In an indoor 400 V switchboard, a steel partition has a window 460 mm wide, centred on the main isolator's shaft and reaching from 62 mm below the shaft's axis to 210 mm above it; we need a cover that keeps fingers off the live copper behind, yet shows its bolted joints to anyone who has opened the door. The shaft is 12 mm square, comes forward through the window and turns 90 degrees, and near its front end it has a cross pin 5 mm thick and 30 mm long, level when the isolator is off, over which the cover must pass as it is fitted from the front. The partition is free for 256 mm to each side of the axis and 240 mm above it, the inside may warm by 30 K, and 200 covers are needed a year.

The joints must stay visible through something that insulates, so the screen is clear, flame-retardant polycarbonate, 3 mm thick and routed flat.

At 508 x 320 mm it laps the window by 24 mm on every side, with four screws in the middle of that lap. Their holes are 5 mm for 4.2 mm screws. Over the 567 mm between diagonally opposite screws the plastic outgrows the steel by 55 x 10⁻⁶ x 567 x 30 = 0.9 mm. The play of the two holes together takes 0.8 mm of that, and the thin sheet gives way for the rest.

The slot for the shaft is 34 x 18 mm. The square's diagonal is 17 mm, so the shaft turns freely in it. The 30 mm pin passes the slot only while it lies along it, so with the isolator on the screen doesn't come straight off. That is no interlock: with its four screws out, the screen can be given a quarter turn round the shaft and drawn off over the upright pin. Only the screws guard the joints, so the isolator must be off before they are undone. No tester reaches the joints through the screen, so they count as live until it is off and they are proved dead.

CAD program (build123d, mm):

```python
"""Isolator screen. x runs from the switchboard's left side, z from the floor, and y to the rear, with the partition's face at 0; the shaft's axis lies at x = 400, z = 778."""

import math
from build123d import *

WIDTH = 800
MIDDLE = WIDTH / 2
SCREEN_Z, SCREEN_W, SCREEN_H, SCREEN_T, SCREEN_LAP = 852, 460, 272, 3, 24  # the window's middle, width and height; the sheet's thickness and lap
ISOLATOR_Z = 778
COUPLING_PIN = (5, 30)
SCREEN_SCREWS = [(MIDDLE + i * (SCREEN_W + SCREEN_LAP) / 2, SCREEN_Z + j * (SCREEN_H + SCREEN_LAP) / 2) for i in (-1, 1) for j in (-1, 1)]
ADD, CUT = Mode.ADD, Mode.SUBTRACT
WAYS = {"X": (1, 0, 0), "Y": (0, 1, 0), "Z": (0, 0, 1)}


def plane(axis, at):
    return {"X": Plane.YZ.offset(at), "Y": Plane.XZ.offset(-at), "Z": Plane.XY.offset(at)}[axis]


def prism(sketch, axis, start, end, mode=ADD, draft=0):
    """Extrudes a sketch along an axis; with draft it narrows toward the end."""
    way = Vector(WAYS[axis]) * math.copysign(1, end - start)
    faces = [face if face.normal_at().dot(way) > 0 else -face for face in (plane(axis, start) * sketch).faces()]
    extrude(faces, amount=abs(end - start), dir=way, taper=draft, mode=mode)


def pattern(sketch, points):
    return Sketch([Pos(*point) * sketch.face() for point in points])


def circles(d, points=((0, 0),)):
    with BuildSketch() as sketch:
        Circle(d / 2)
    return pattern(sketch, points)


def rectangles(w, h, points=((0, 0),), r=0):
    with BuildSketch() as sketch:
        RectangleRounded(w, h, r) if r else Rectangle(w, h)
    return pattern(sketch, points)


def holes(d, points, axis, start, end):
    prism(circles(d, points), axis, start, end, CUT)


with BuildPart() as screen:
    prism(rectangles(SCREEN_W + 2 * SCREEN_LAP, SCREEN_H + 2 * SCREEN_LAP, [(MIDDLE, SCREEN_Z)], r=6), "Y", -SCREEN_T, 0)
    holes(5, SCREEN_SCREWS, "Y", -SCREEN_T, 0)
    prism(rectangles(COUPLING_PIN[1] + 4, 18, [(MIDDLE, ISOLATOR_Z)], r=8), "Y", -SCREEN_T, 0, CUT)  # passes the shaft's cross pin while that lies level

result = screen.part
```
